The bottle door of our disinfection robot needs its fixed hinge half, inside the front cover. Take the pin axis at the door's middle as datum.

- The cover is ABS. Its inner face is 6 mm in front of the axis, and its opening is 188 wide.
- The door's two lugs lie 89 to 92 to each side. They turn on steel pins 4 by 16.
- The door opens 90 degrees outwards and must stop there. Its tail then reaches 32 behind the axis, with its upper face 6 below it.
- A shelf starts 8 behind the axis, with its underside 3 above it.

The door weighs 0.2 kg, with its weight about 108 from the axis. Wire stays take anything that leans on it. Expect peroxide drips. 200 are needed each year.

The door's 2 N at 108 mm, held by its tail some 22 to 32 mm behind the pins, presses on the stop with about 10 N. So room decides the shape more than strength does.

I print it in ABS, which bonds to the cover with solvent and needs no tool. Two 10 mm cheeks carry the pins, and a foot beside each gives 20 by 40 mm of bonding face. The pin holes are drilled in line afterwards, at 4.1 mm. The pins are 0.1 mm loose in them, so I glue them into the cheeks with epoxy, flush with the outer faces, and keep it off the lugs.

Small bosses round the holes leave the lugs 0.6 mm of side play. A bar 8 mm high and 12 deep joins the cheeks, 22 mm behind the axis. Its underside is 6 mm below the axis, exactly where the open door's tail arrives, so the bar is also the stop. Its top stays clear below the shelf. The taller parts of the cheeks end 6 mm behind the axis, ahead of the shelf's edge.

The model, in OpenSCAD:

```openscad
// Hatch yoke, the fixed half of the bottle door's hinge. The origin is on the pin axis at the door's middle; x runs along the pins, y up and z out to the front.

$fn = 96;
eps = 0.01;

SIDES = [1, -1];
WALL = 3;
GAP = 1;
HATCH_W = 188;
HINGE_IN = 9;
HINGE_PIN = 4;
LUG_PLAY = 0.6;
CHEEK_W = 10;
YOKE_BAR = [22, 12, 8];

behind = YOKE_BAR[0];
deep = YOKE_BAR[1];
high = YOKE_BAR[2];
wall_in = HINGE_IN - WALL;
inner = HATCH_W / 2;

// a box centred in x and y, with its top at z = 0
module box_under(size) {
    translate([-size[0] / 2, -size[1] / 2, -size[2]])
        cube(size);
}

module yoke() {
    difference() {
        union() {
            translate([0, high / 2 - wall_in, -behind])
                box_under([2 * (inner + CHEEK_W), high, deep]);
            for (side = SIDES) {
                translate([side * (inner + CHEEK_W / 2), 0, wall_in]) {
                    box_under([CHEEK_W, 4 * CHEEK_W, 2 * wall_in]);
                    translate([0, high - wall_in - CHEEK_W, 0])  // it passes under the wet shelf
                        box_under([CHEEK_W, 2 * CHEEK_W, wall_in + behind + deep]);
                }
                translate([side * (inner + CHEEK_W), 0, wall_in])
                    box_under([2 * CHEEK_W, 4 * CHEEK_W, WALL]);
                translate([side * inner, 0, 0])
                    rotate([0, 90, 0])
                        cylinder(r = HINGE_PIN, h = 4 * GAP - 2 * LUG_PLAY, center = true);
            }
        }
        // pin holes
        for (side = SIDES)
            translate([side * inner, 0, 0])
                rotate([0, 90, 0])
                    cylinder(r = HINGE_PIN / 2 + 0.05, h = 2 * CHEEK_W + 2 * eps, center = true);
    }
}

yoke();
```
